A linear axis has grease-gun holes in its side walls that must stay shut against dust between services. Each hole is 8 mm in a wall 3.5 mm thick, with a 90° countersink opening to 11 mm at the outer face. A nick beside the hole, 2 mm deep, lets a blade in. Nothing may stand out from the wall, where side clamps and neighbouring equipment pass, or reach inside it, where the carriage runs. The closure is pushed in by hand, prised out at each greasing and used again, at 10 to 40 °C with some grease on it. 2,000 are needed a year.

It has to grip a plain hole, seal and survive being prised out, so it is soft: a TPE cup, injection moulded. The shape is round and parts at its face, which keeps the tool small enough to pay at 2,000 a year.

The skirt is 8.3 mm in the 8 mm hole, with a low ring of 8.6 that grips hardest. It is 1.2 mm thick and hollow behind, so it can squeeze in. The tip tapers to 7.7 to find the hole.

A cone under the rim seats in the countersink and stops the cap flush. The rim is 10 mm where the countersink is 11, and the gap lets a blade from the nick get under it. Total depth is 3.5 mm, the wall's own thickness, so nothing reaches the carriage.

CAD program (OpenSCAD, mm):

```openscad
// Service cap. A flush cup that seats in the hole's countersink; its face lies at z = 0.

$fn = 96;

SERVICE_D = 8;
SERVICE_SINK = 11;
BARB = 0.15;  // how far the ring stands out round the skirt
CAP_D = 10;
CAP_L = 3.5;
CAP_WALL = 1.2;
CAP_TIGHT = 0.3;

// A round piece about z from its half section, as [diameter, z].
module turned(outline) {
    rotate_extrude()
        polygon([for (p = outline) [p[0] / 2, p[1]]]);
}

grip = SERVICE_D + CAP_TIGHT;
cone = (SERVICE_SINK - SERVICE_D) / 2;

turned([
    [0, 0],
    [0, -CAP_WALL],
    [grip - 2 * CAP_WALL - 0.2, -CAP_WALL],
    [grip - 2 * CAP_WALL, -CAP_L],
    [grip - 0.6, -CAP_L],
    [grip + 2 * BARB, 0.9 - CAP_L],
    [grip, 1.2 - CAP_L],
    [grip, CAP_TIGHT / 2 - cone],
    [CAP_D, (CAP_D - SERVICE_SINK) / 2],
    [CAP_D, 0]
]);
```
